Design the endless track for one side of a small mower that works on wet lawns and 20° banks.

Datum: drive axle; z across, from the track's middle.

- Drive wheel at the rear: running radius 92 mm, with 16 equal pockets. Each is 16.8 mm long at the rim, 8.4 mm at its floor (radius 81 mm), and open from z = -6 to 6. The pitch line should lie at radius 96 mm.
- Idler: radius 58 mm, axle 371 mm ahead and 34 mm lower, adjustable by ±8 mm.
- Three rollers of radius 26 mm on the lower run. Rollers and idler have a central groove 12 mm wide and at least 11 mm deep.
- Average ground pressure at most 5 kPa, with 74 N on each track.
- Pull: 104 N at peak, on top of 100 N of tension in each run.
- Speed 0.9 m/s; mud, sun, stones.
- 40,000 a year.

Pitch comes first. A pitch radius of 96 mm and 16 pockets give 2π × 96 / 16 = 37.7 mm. The loop round both wheels is 1,245 mm long, which is 33 pitches.

Rubber alone would stretch out of step with the pockets, so the band is cured round an endless polyester belt, 60 by 1.2 mm, in the middle of its 8 mm. Natural rubber resists tearing on stones. Sun and ozone crack it, so its compound must contain antiozonant and wax. Small holes along both edges are left by the pins that hold the belt in the mould.

The track is 68 mm wide: 74 / (68 × 371) = 2.9 kPa.

One lug per pitch drives and guides. It is about 15 by 10 mm at the band and 7 by 7 mm at its tip, and 10 mm high, so it clears the pocket's floor by 1 mm and the groove's sides by about 1 mm.

The tread has bars 8 mm high in two rows, offset by half a pitch. With tops 17 mm long every 18.9 mm, the rollers nearly always stand over a bar. Small studs lie between the bars of one row.

CAD program (build123d, mm):

```python
"""Track, as it lies on its wheels: x points to the rear, y up from the ground, z across from the track's middle. The drive axle is at x = 190, y = 108."""

import math
from build123d import *

TRACK_W = 68
BAND = 8
TREAD = 8
PITCHES = 33
CARCASS_W, CARCASS_T = 60, 1.2  # the cords in the middle of the band
BAR_ROOT, BAR_TOP, STUD_L, STUD_W = 21, 17, 8, 9
LUG_ROOT, LUG_TIP, LUG_H = (16, 10), (7, 7), 10
DRIVE_Y, DRIVE_R = 190, 92
IDLER_Y, IDLER_R = -181, 58
ROLLER_R = 26
DRIVE_Z, IDLER_Z, ROLLER_Z = (TREAD + BAND + r for r in (DRIVE_R, IDLER_R, ROLLER_R))


def oblong(w, h, r, x=0, y=0):
    return [(x + w / 2, y - h / 2, r), (x + w / 2, y + h / 2, r), (x - w / 2, y + h / 2, r), (x - w / 2, y - h / 2, r)]


def polar(r, angle):
    return r * math.cos(math.radians(angle)), r * math.sin(math.radians(angle))


def outline(corners, z=0, inset=0):
    """A face through corners (x, y, radius), counter-clockwise, with its sides moved in by inset."""
    points, turns = [Vector(x, y, z) for x, y, _ in corners], []
    for k, (p, (_, _, r)) in enumerate(zip(points, corners)):
        a, b = (p - points[k - 1]).normalized(), (points[(k + 1) % len(points)] - p).normalized()
        p, left = p + Vector(0, 0, 1).cross(a + b) * (inset / (1 + a.dot(b))), math.copysign(1, a.cross(b).Z)
        r, half = r and max(r - left * inset, 0.3), math.radians(a.get_angle(b)) / 2
        turns.append((p - a * r * math.tan(half), p + (b - a).normalized() * r * (1 / math.cos(half) - 1), p + b * r * math.tan(half), r))
    edges = []
    for k, (start, middle, end, r) in enumerate(turns):
        edges += [Edge.make_line(turns[k - 1][2], start)] + ([Edge.make_three_point_arc(start, middle, end)] if r else [])
    return Face(Wire(edges))


def profile(points):
    """A half section (r, z) to revolve."""
    return Face(Wire.make_polygon([(r, 0, z) for r, z in points]))


def post(root, tip, d, draft=0.6):
    """A boss or core pin along z that is d across at its tip."""
    lean = abs(tip - root) * math.tan(math.radians(draft))
    return Solid.revolve(profile([(0, root), (d / 2 + lean, root), (d / 2, tip), (0, tip)]), 360, Axis.Z)


SLOPE = 2 * math.degrees(math.atan2(DRIVE_R - IDLER_R, DRIVE_Y - IDLER_Y))  # of the upper run


def loop(out):
    """The face that lies so far outside the two wheels."""
    rear, front = ([Vector(y, z) + Vector(polar(r + out, a)) for a in angles] for y, z, r, angles in (
        (DRIVE_Y, DRIVE_Z, DRIVE_R, (-90, 0, 90 + SLOPE)), (IDLER_Y, IDLER_Z, IDLER_R, (90 + SLOPE, 180, 270))))
    return Face(Wire([Edge.make_three_point_arc(*rear), Edge.make_line(rear[2], front[0]), Edge.make_three_point_arc(*front), Edge.make_line(front[2], rear[0])]))


def pitch_places(shift):
    """A place at each pitch, counted from the hindmost point: x outward from the middle of the band, y along it."""
    run, r1, r2 = DRIVE_Y - IDLER_Y, IDLER_R + BAND / 2, DRIVE_R + BAND / 2
    rear, front = r2 * math.radians(180 + SLOPE), r1 * math.radians(180 - SLOPE)
    total, places = rear + front + 2 * run, []
    for k in range(PITCHES):
        s = ((k + shift) * total / PITCHES + r2 * math.pi / 2) % total
        if s < rear + run:
            centre, r, angle, on = (DRIVE_Y, DRIVE_Z), r2, math.degrees(min(s, rear) / r2) - 90, max(s - rear, 0)
        else:
            s -= rear + run
            centre, r, angle, on = (IDLER_Y, IDLER_Z), r1, math.degrees(min(s, front) / r1) + 90 + SLOPE, max(s - front, 0)
        places.append(Pos(*centre) * Rot(0, 0, angle) * Pos(r, on))
    return places


def make_carcass():
    with BuildPart() as p:
        extrude(loop((BAND + CARCASS_T) / 2), CARCASS_W / 2, both=True)
        extrude(loop((BAND - CARCASS_T) / 2), CARCASS_W / 2, both=True, mode=Mode.SUBTRACT)
    return p.part


half, top = TRACK_W / 2, BAND / 2 + TREAD
bar = [(0, -BAR_ROOT / 2 - 1, 0), (top - 0.5, -BAR_TOP / 2, 0), (top, 0, 0), (top - 0.5, BAR_TOP / 2, 0), (0, BAR_ROOT / 2 + 1, 0)]
stud = [(0, -STUD_L / 2 - 1, 0), (top - 0.1, -STUD_L / 2, 1.5), (top - 0.1, STUD_L / 2, 1.5), (0, STUD_L / 2 + 1, 0)]
lug = Solid.make_loft([(Plane.YZ * outline(oblong(*size, 0), z)).outer_wire() for size, z in ((LUG_ROOT, 1 - BAND / 2), (LUG_TIP, -BAND / 2 - LUG_H))], ruled=True)
carcass = make_carcass()
with BuildPart() as p:
    extrude(loop(BAND), half, both=True)
    extrude(loop(0), half, both=True, mode=Mode.SUBTRACT)
    chamfer(p.edges().filter_by(Plane.XY), 1)
    with Locations(*pitch_places(0)):
        add([Solid.extrude(outline(bar), (0, 0, half - 1.5)), lug])
    with Locations(*pitch_places(0.5)):
        add([Solid.extrude(outline(bar), (0, 0, 1.5 - half)), Solid.extrude(outline(stud, -1), (0, 0, STUD_W))])
    add(carcass, mode=Mode.SUBTRACT)
    with Locations(*pitch_places(0.25)[::3]):  # the mould's pins hold the carcass by its edges
        add([post(side * half, side * CARCASS_W / 2, CARCASS_T, 2) for side in (1, -1)], mode=Mode.SUBTRACT)

result = p.part
```
